The hose swivel of a pool cleaner is held on its head by this piece, which is fitted by hand with a quarter turn after the swivel is built into it. Heights are from the head's lip, which falls away by 0.7° to front and rear. A neck, 47 mm across and 9 mm high, stands on the lip, with two opposite ledges out to 51 mm; their undersides lie about 4 mm up at mid-length, on 2° ramps, and under each is a rounded detent 0.55 mm proud. The ledges lie at front and rear, each about 80° long, which leaves gaps of about 100° to enter by; each ends in a stop about 38° past its detent. A plain bearing sits in the top: sleeve 41.7 mm across and 7 mm long, flange 54 mm across resting at 24 mm; six crush ribs, up to 0.55 mm proud of the sleeve, press it in. The hose pulls away from the head with 100 N through a washer, 46 mm across, that bears upward at 17 mm. In use the pump's suction draws the piece down onto the lip. Sun and chlorinated water; 40,000 a year.

Everything here hangs on two lugs, each 72° long, which turn under the ledges and overlap them by 1.8 mm. Should one lug take the whole 100 N, it bears on about 50 mm², or 2 MPa, which is little for ASA.

A 2° ramp turns small errors in height into many degrees of turn, so a tight lug would jam before its detent. The lugs therefore follow the ramps 0.3 mm lower, and only the detents touch, by 0.35 mm, until they drop into a notch in each lug. The rim follows the fall of the lip and so bears all round.

The outside is 56 mm across and 24 mm high. An unbroken sleeve under the 2.2 mm roof holds the bearing, and its lower end takes the washer. The injection mould forms the lugs' upper faces through two openings in the roof, which the bearing's flange covers; no slides are needed.

The model, in FreeCAD:

```python
"""Swivel collar."""

import math
import FreeCAD as App
import Part
from FreeCAD import Vector

DRAFT = 0.7
FIT = 0.25                      # play of moulded pieces that move
NECK_D = 47
BAYONET_D = 51
COLLAR_D, COLLAR_H, COLLAR_ROOF_T = 56, 24, 2.2
COLLAR_PLAY = 0.2
LUG_H = 4
LUG_ARC = 72
LUG_RAMP, LUG_ROOM = 2, 0.3                   # the ledges' ramps lead the lugs in, and leave room to reach the detents; suction seats the rim
DETENT_R, DETENT_GRIP = 3, 0.35               # drops into a notch in each lug
JOURNAL_D = 38
BUSH_WALL = 1.6
BUSH_L = 7
BUSH_BORE = JOURNAL_D + 2 * FIT
BUSH_D = BUSH_BORE + 2 * BUSH_WALL
FAR = 220
Z = Vector(0, 0, 1)


def sin(degrees):
    return math.sin(math.radians(degrees))


def tan(degrees):
    return math.tan(math.radians(degrees))


def outline(points):
    """A face bounded by straight lines."""
    return Part.Face(Part.makePolygon(points + points[:1]))


def turned(points, arc=360):
    """A body of revolution about z from its (r, z) corners."""
    return outline([Vector(x, 0, z) for x, z in points]).revolve(Vector(), Z, arc)


def half_turn(shape):
    return shape.rotated(Vector(), Z, 180)


LUG_END_X = (BAYONET_D / 2 + COLLAR_PLAY) * sin(LUG_ARC / 2)
RAMP_ORIGIN = Vector(0, 0, LUG_H - NECK_D / 2 * tan(DRAFT))   # under the ledge on +y, from the lip
RAMP_NORMAL = Vector(tan(LUG_RAMP), -tan(DRAFT), 1).normalize()


def lug_windows():
    """The mould forms the ramps of the collar's lugs through its roof, under the bearing's flange"""
    height = COLLAR_H + 2
    spread = height * tan(DRAFT)
    outer, inner, side = BAYONET_D / 2 + COLLAR_PLAY + 0.2, NECK_D / 2 - 0.5, LUG_END_X + 0.5
    blade = Part.makeCone(outer, outer + spread, height).cut(Part.makeCone(inner, inner - spread, height))
    sides = outline([Vector(-side, 0, 0), Vector(side, 0, 0),
                     Vector(side + spread, 0, height), Vector(-side - spread, 0, height)])
    blade = blade.common(sides.extrude(Vector(0, COLLAR_D, 0)))
    above = Part.makeBox(2 * FAR, 2 * FAR, FAR, Vector(-FAR, -FAR, 0))
    above.Placement = App.Placement(RAMP_ORIGIN - RAMP_NORMAL * LUG_ROOM, App.Rotation(Z, RAMP_NORMAL))
    blade = blade.common(above)
    return [blade, half_turn(blade)]


def lip_seat():
    """All that lies under the collar's rim, which follows the draft of the head's lip and so bears all round."""
    points = [(-FAR, -FAR), (FAR, -FAR), (FAR, -FAR * tan(DRAFT)), (0, 0), (-FAR, -FAR * tan(DRAFT))]
    return outline([Vector(-FAR, y, z) for y, z in points]).extrude(Vector(2 * FAR, 0, 0))


r, bore, seat, root = COLLAR_D / 2, BAYONET_D / 2 + COLLAR_PLAY, BUSH_D / 2 + FIT, NECK_D / 2 + COLLAR_PLAY
lean, low, roof = COLLAR_H * tan(0.6), COLLAR_H - BUSH_L, COLLAR_H - COLLAR_ROOF_T

section = [(bore + 1.5, -0.5), (root + 0.8, -0.5), (root + 0.08, 0.4), (root, LUG_H + 1), (bore + 1.5, LUG_H + 1)]
lug = turned(section, LUG_ARC).rotated(Vector(), Z, 90 - LUG_ARC / 2)
lug = lug.cut(Part.makeCone(DETENT_R + 0.16, DETENT_R + 0.08, LUG_H + 3,
                            Vector(0, root + DETENT_GRIP - DETENT_R, -1)))

collar = turned([(bore + 0.9, -0.5), (r + lean, -0.5), (r, COLLAR_H - 0.6), (r - 0.6, COLLAR_H), (seat + 0.6, COLLAR_H), (seat + 0.1, COLLAR_H - 0.5), (seat, low),
                 (seat + 1.9, low), (seat + 2.05, roof), (bore - 0.15, roof), (bore + 0.1, 0.5)])
collar = collar.multiFuse([lug, half_turn(lug)]).removeSplitter()
for tool in [*lug_windows(), lip_seat()]:
    collar = collar.cut(tool)

result = collar.removeSplitter()
Part.show(result)
```
